A balance scale has its pans above the beam. A link below the beam holds the pans' stems upright, and hangs from a fixed blade in the middle. We need 2,000 links a year.

- Three upright blades stand at 0 and ±150 mm along the link; these distances set the accuracy. Each is 11 mm wide across the link and 2 mm thick.
- Each blade has a 120° notch in each half, from 2 mm off its middle out to its side. The two notches open on opposite faces, and their roots meet on one line at mid-thickness. The middle blade is notched the other way round from the end ones.
- The link must bear in both notches, for pull and push, with about 0.1 mm of play. It rocks 4.4° each way with almost no friction, dry.
- Each end blade pushes or pulls with up to 20 N, the middle one with 40 N.
- Blades enter from above or below; there are no loose pins.
- The side frames stand 38 mm either side of the link's centre line.

Friction rules out pins in holes, so the link itself carries the edges: two at each blade, six in all. It is laser cut from 2 mm spring steel strip, 315 × 20 mm, and the edges are bevelled from both faces to 90° on the mill. In a 120° notch that leaves 15° of room each side.

At each joint two windows, 3.3 × 6.4 mm, are staggered either side of the blade's line. A blade goes through turned by 22° and is twisted square; then one edge lies in each notch. The edges are 0.1 mm apart along the link, so its length differs by only 0.2 mm between pull and push.

The weakest place is the strip beside an end window, about 3 mm wide. With 20 N acting 4 mm to its side it sees roughly 30 MPa. Buckling is remote: a plain 20 × 2 strip 150 mm long holds over 1,000 N.

The ends are forked and the middle has an eye, so only the outer parts of each blade touch.

The part in FreeCAD (millimetres):

```python
"""Stay. Flat on z = 0. At each joint one edge takes the pull and one the push, and both lie on one line"""

from math import radians, tan
import FreeCAD as App
import Part
from FreeCAD import Vector

ARM = 150  # centre edge to end edge, on beam and stay alike
STRIP_T = 2
STAY_L, STAY_W, FORK_W, FORK_L = 315, 20, 6, 14
EYE_L, WINDOW_W, WINDOW_Y, WINDOW_R = 9, 3.3, 6.4, 0.5
EDGE_V = 90
EDGE_PLAY = 0.1
STEM_HAND, ANCHOR_HAND = 1, -1  # opposite, so that pull and push each run straight along the stay
STAY_JOINTS = [(-ARM, STEM_HAND), (0, ANCHOR_HAND), (ARM, STEM_HAND)]


def vee_groove(length, depth, angle):
    """A V with its root along +x, and a round end at the origin."""
    half = depth * tan(radians(angle / 2))
    root = Vector(0, 0, 0)
    vee = Part.makePolygon([root, Vector(0, half, depth), Vector(0, -half, depth), root])
    groove = Part.Face(vee).extrude(Vector(length, 0, 0))
    half_vee = Part.makePolygon([root, Vector(0, half, depth), Vector(0, 0, depth), root])
    end = Part.Face(half_vee).revolve(root, Vector(0, 0, 1), 180)
    return groove.fuse(end).removeSplitter()


def plate(length, width):
    """A plate of the strip's thickness, centred on the origin."""
    return Part.makeBox(length, width, STRIP_T, Vector(-length / 2, -width / 2, 0))


def upright_edges(shape):
    """The edges that run through the strip's thickness."""
    return [e for e in shape.Edges if e.BoundBox.ZLength > STRIP_T / 2]


def rounded_plate(length, width, radius):
    """A plate of the strip's thickness, with rounded corners."""
    blank = plate(length, width)
    return blank.makeFillet(radius, upright_edges(blank))


def stay_blank():
    """The stay before its edges are bevelled, forked at both ends."""
    blank = plate(STAY_L, STAY_W)
    fork = rounded_plate(2 * FORK_L, FORK_W, 2)
    for x in (-STAY_L / 2, STAY_L / 2):
        blank = blank.cut(fork.translated(Vector(x, 0, 0)))
    blank = blank.makeFillet(0.8, [e for e in upright_edges(blank) if abs(e.CenterOfMass.x) > ARM])
    # an eye for the anchor, and two staggered windows at each joint, in which a blade is twisted home
    blank = blank.cut(rounded_plate(EYE_L, FORK_W, 1))
    window = rounded_plate(WINDOW_W, WINDOW_Y, WINDOW_R)
    for x, hand in STAY_JOINTS:
        for side in (1, -1):
            blank = blank.cut(
                window.translated(Vector(x + side * (EDGE_PLAY / 2 - WINDOW_W / 2), side * hand * WINDOW_Y / 2, 0))
            )
    return blank


bevel = vee_groove(WINDOW_Y / 2, STRIP_T, EDGE_V)
stay = stay_blank()
for x, hand in STAY_JOINTS:
    for side, face in ((1, 1), (1, -1), (-1, 1), (-1, -1)):
        root = Vector(
            x + side * (EDGE_PLAY / 2 - WINDOW_R),
            side * hand * (WINDOW_Y - WINDOW_R),
            STRIP_T / 2 - face * WINDOW_R,
        )
        along = Vector(0, -side * hand, 0)
        normal = Vector(0, 0, face)
        cutter = bevel.copy()
        cutter.Placement = App.Placement(root, App.Rotation(along, normal.cross(along), normal, "ZXY"))
        stay = stay.cut(cutter)

result = stay.removeSplitter()
Part.show(result)
```
